A crank drives this carriage ±2.5 mm along X, 40 times a second, and cords from it rock two wings. 20 a year. Datum: guide rod's axis, mid-travel, Z up, mm.

- It rides on a bonded sleeve, 1.9 × 7.6, along X.
- The crank's roller runs along Y in a bonded steel channel, 2.33 wide, 1.4 high, 6.4 long, open below at Z −3.8. The crank turns at Z −4.0.
- The deck fills Z −1.6 to 0 but for a window 10.4 × 3.5. At each end of the window a round boss on the rod's axis rises to Z 1.6, bored 2.2 as far as X ±6.7 for the sleeve to run into. The carriage enters from below.
- Two 3.4 drums stand at Y ±3.5. Four 0.3 cords run along X at Y ±1.65, at Z 2.7 and 3.9, a front and a back one each side. Front ones are knotted, back ones pinched under a 1.2 × 3 self-tapping screw, so they can be re-tensioned.
- Below the deck, fixed parts stand at X ±5.2 and Y ±4.25. Above it, a hoop's legs stand at X ±7.95, and the back one has a 1.3 hole at Y 0, Z 3.3 for the screwdriver.

Cords and roller pull against each other with 18 N.

Force enters below the deck and leaves above it, so the carriage is a yoke, a guide block and a bar in one piece of tough printed resin. Everything above the yoke fits up through the window.

The yoke is 4.2 × 6.6 × 2 mm. Its slot leaves 0.05 mm of glue beside each flank of the channel and a 0.6 mm roof. The block is 3.2 mm wide, with 0.15 mm a side in the window, and its seat is reamed to 1.95 mm for the sleeve.

The bar is 8 mm long and 2.8 mm square, so its flanks lie just inside the cords' lines and 0.4 mm off the drums. Each front cord passes through a 0.5 mm hole, and its knot sinks in a counterbore in the far flank. The back end has a 0.95 mm pilot for the screw and rounded edges for the cords to turn on. Front and back cords swap heights from side to side, so their set tension doesn't tip the carriage. The working pull does: 18 N at Z 3.3 against the roller at Z −3.3 makes 18 × 6.6 = 119 N·mm, which the sleeve takes on the rod.

The part in FreeCAD (millimetres):

```python
"""Slider. Origin on the guide rod, over the middle of the yoke's slot."""

import math

import FreeCAD as App
import Part
from FreeCAD import Vector

RUN = 0.03
ROLLER_D = 2
DECK_Z = 30.6
DECK_T = 1.6
DECK_TOP = DECK_Z + DECK_T
GUIDE_Z = DECK_TOP
YOKE_X, YOKE_Y, YOKE_T, YOKE_R = 4.2, 6.6, 2, 0.4
YOKE_Z = 28.4
STRIP_T = 0.15
STRIP_H = 1.4
STRIP_R = 0.25
STRIP_GAP = 0.05
GUIDE_SLEEVE_SEAT = 1.95
BLOCK_W = 3.2
BAR_Z, BAR_FRONT, BAR_W, BAR_H, BAR_CHAMFER, RISER_BLEND = 35.5, 4.3, 2.8, 2.8, 0.6, 0.4
BAR_BACK, BAR_BACK_R = 3.7, 0.4
YOKE_SLOT = ROLLER_D + RUN  # between the wear strip's flanks
CORD_PITCH = 1.2
CORD_HOLE = 0.5
CORD_HOLE_X = 3.4
KNOT_D, KNOT_L = 0.8, 0.8
CORD_PILOT_D, CORD_PILOT_L = 0.95, 3.5


def cord_z(side, end):
    """end: 1 at the bar's +X end, else -1. Front and back cords swap heights from side to side, so that their set tension doesn't tip the slider."""
    return BAR_Z - side * end * CORD_PITCH / 2


def slot_section(width, height, radius):
    """Open below, with round corners under its roof. Origin in the middle of the mouth."""
    x = width / 2
    inset = radius * (1 - math.sqrt(0.5))
    left = Part.Arc(Vector(-x, 0, height - radius), Vector(-x + inset, 0, height - inset), Vector(-x + radius, 0, height))
    right = Part.Arc(Vector(x - radius, 0, height), Vector(x - inset, 0, height - inset), Vector(x, 0, height - radius))
    return Part.Face(Part.Wire([
        Part.LineSegment(Vector(-x, 0, 0), Vector(-x, 0, height - radius)).toShape(),
        left.toShape(),
        Part.LineSegment(Vector(-x + radius, 0, height), Vector(x - radius, 0, height)).toShape(),
        right.toShape(),
        Part.LineSegment(Vector(x, 0, height - radius), Vector(x, 0, 0)).toShape(),
        Part.LineSegment(Vector(x, 0, 0), Vector(-x, 0, 0)).toShape(),
    ]))


bar, yoke = BAR_Z - GUIDE_Z, YOKE_Z - GUIDE_Z
yoke_top = yoke + YOKE_T
bar_bottom, bar_top = bar - BAR_H / 2, bar + BAR_H / 2

# a bar on a riser
cross = [
    (-YOKE_X / 2, yoke_top),
    (YOKE_X / 2, yoke_top),
    (YOKE_X / 2, bar_bottom),
    (BAR_FRONT, bar_bottom),
    (BAR_FRONT, bar_top - BAR_CHAMFER),
    (BAR_FRONT - BAR_CHAMFER, bar_top),
    (-BAR_BACK, bar_top),
    (-BAR_BACK, bar_bottom),
    (-YOKE_X / 2, bar_bottom),
]
points = [Vector(x, -BAR_W / 2, z) for x, z in cross]
slider = Part.Face(Part.makePolygon(points + points[:1])).extrude(Vector(0, BAR_W, 0))
back_edges = [e for e in slider.Edges if e.CenterOfMass.x < -BAR_BACK + 0.01 and e.BoundBox.ZLength > BAR_H / 2]
slider = slider.makeFillet(BAR_BACK_R, back_edges)  # the back cords run round these edges

# guide block
x, y = -YOKE_X / 2, BLOCK_W / 2
arch = Part.Arc(Vector(x, -y, 0), Vector(x, 0, y), Vector(x, y, 0)).toShape()
base = Part.makePolygon([Vector(x, y, 0), Vector(x, y, yoke_top), Vector(x, -y, yoke_top), Vector(x, -y, 0)])
block = Part.Face(Part.Wire([arch] + base.Edges)).extrude(Vector(YOKE_X, 0, 0))

plate = Part.makeBox(YOKE_X, YOKE_Y, YOKE_T, Vector(-YOKE_X / 2, -YOKE_Y / 2, yoke))
plate = plate.makeFillet(YOKE_R, [e for e in plate.Edges if e.BoundBox.ZLength > YOKE_T / 2])

slider = slider.fuse([block, plate]).removeSplitter()
riser_edges = [
    e for e in slider.Edges
    if abs(abs(e.CenterOfMass.x) - YOKE_X / 2) < 0.01 and abs(e.CenterOfMass.z - bar_bottom) < 0.01
]
slider = slider.makeFillet(RISER_BLEND, riser_edges)

slot = slot_section(YOKE_SLOT + 2 * (STRIP_T + STRIP_GAP), STRIP_H, STRIP_R + STRIP_T)
slot = slot.translated(Vector(0, -YOKE_Y, yoke)).extrude(Vector(0, 2 * YOKE_Y, 0))
slider = slider.cut(slot)
slider = slider.cut(Part.makeCylinder(GUIDE_SLEEVE_SEAT / 2, 2 * YOKE_X, Vector(-YOKE_X, 0, 0), Vector(1, 0, 0)))

for side in (1, -1):
    flank = Vector(CORD_HOLE_X, side * BAR_W / 2, cord_z(side, 1) - GUIDE_Z)
    inward = Vector(0, -side, 0)
    slider = slider.cut(Part.makeCylinder(CORD_HOLE / 2, 2 * BAR_W, flank, inward))
    slider = slider.cut(Part.makeCylinder(KNOT_D / 2, KNOT_L, flank, inward))  # each front cord's stopper knot lies sunk in the other flank

# pilot for the cord screw
slider = slider.cut(Part.makeCylinder(CORD_PILOT_D / 2, CORD_PILOT_L, Vector(-BAR_BACK, 0, bar), Vector(1, 0, 0)))

result = slider.removeSplitter()
Part.show(result)
```
